A 236 kg robot is lifted by crane from two points, one on each side of its shoulder. Design the piece that takes the hook. Datum: the fixing screw's centre on a flat, vertical, machined face.

- Fixing: one M10 screw, which also clamps a spring's anchor pin behind the face.
- Below: the edge of a gear cover, 17 mm under the screw.
- Beside: a spring 50 mm across swings behind the piece. From 53 mm above the screw it stands 2 mm proud of the mounting face.
- Hook: up to 30 mm thick.
- Slings hang vertically from a spreader beam, and both sides share the load.
- The piece stays on the robot, among spatter and dust.
- 2,000 a year.

Half of 236 kg is 1.16 kN, a small load for plate. I take 6.35 mm mild steel, 60 mm wide, laser-cut and bent once, then tumbled and painted.

A straight plate would stand in the spring's way where the coils come 2 mm past the face. So the plate bends outward by 35°, starting 16 mm above the screw, and is well clear at 53 mm. Below the screw it ends after 15 mm, 2 mm short of the gear cover.

The hook hole is 36 mm, with 12 mm of plate beyond it. The hook pulls at the hole's upper edge, about 33 mm outside the clamped plate, which gives 38 Nm. At the screw hole 49 mm of width remains, and the stress is about 120 MPa, half the yield strength.

The model, in FreeCAD:

```python
"""Lifting lug, lying on its mounting face: the origin is the screw's centre on that face, x points up the robot and z out from it."""

import math
import FreeCAD as App
import Part
from FreeCAD import Vector

CLEAR = {3: 3.4, 4: 4.5, 5: 5.5, 6: 6.6, 8: 9, 10: 11, 16: 18, 20: 22}


def polar(radius, angle, about=Vector(0, 0, 0)):
    return about + Vector(radius * math.cos(math.radians(angle)), 0, radius * math.sin(math.radians(angle)))


LUG_T, LUG_WIDTH, LUG_BELOW, LUG_RISE, LUG_BEND, LUG_RADIUS, LUG_LEG, LUG_HOLE, LUG_HOLE_AT = 6.35, 60, 15, 16, 35, 8, 66, 36, 36


def bent_strip(thickness, radius, first, angle, second):
    """The edge of a strip that comes along x to the origin and bends up."""
    centre = Vector(0, 0, thickness + radius)
    leg = polar(second, angle)
    outer = [polar(radius + thickness, a, centre) for a in (-90, -90 + angle / 2, -90 + angle)]
    inner = [polar(radius, a, centre) for a in (-90, -90 + angle / 2, -90 + angle)]
    edges = [
        Part.LineSegment(Vector(-first, 0, 0), outer[0]).toShape(),
        Part.Arc(*outer).toShape(),
        Part.LineSegment(outer[2], outer[2] + leg).toShape(),
        Part.LineSegment(outer[2] + leg, inner[2] + leg).toShape(),
        Part.LineSegment(inner[2] + leg, inner[2]).toShape(),
        Part.Arc(inner[2], inner[1], inner[0]).toShape(),
        Part.LineSegment(inner[0], Vector(-first, 0, thickness)).toShape(),
        Part.LineSegment(Vector(-first, 0, thickness), Vector(-first, 0, 0)).toShape(),
    ]
    return Part.Face(Part.Wire(edges))


def make_lifting_lug():
    strip = bent_strip(LUG_T, LUG_RADIUS, LUG_BELOW + LUG_RISE, LUG_BEND, LUG_LEG)
    lug = strip.translated(Vector(LUG_RISE, -LUG_WIDTH / 2, 0)).extrude(Vector(0, LUG_WIDTH, 0))
    screw_hole = Part.makeCylinder(CLEAR[10] / 2, LUG_T)
    bend = App.Placement(Vector(LUG_RISE, 0, LUG_T + LUG_RADIUS), App.Rotation(Vector(0, 1, 0), -LUG_BEND))
    lifting_hole = Part.makeCylinder(LUG_HOLE / 2, 20, Vector(LUG_HOLE_AT, 0, -20)).transformed(bend.toMatrix())
    return lug.cut(screw_hole).cut(lifting_hole)


result = make_lifting_lug()
Part.show(result)
```
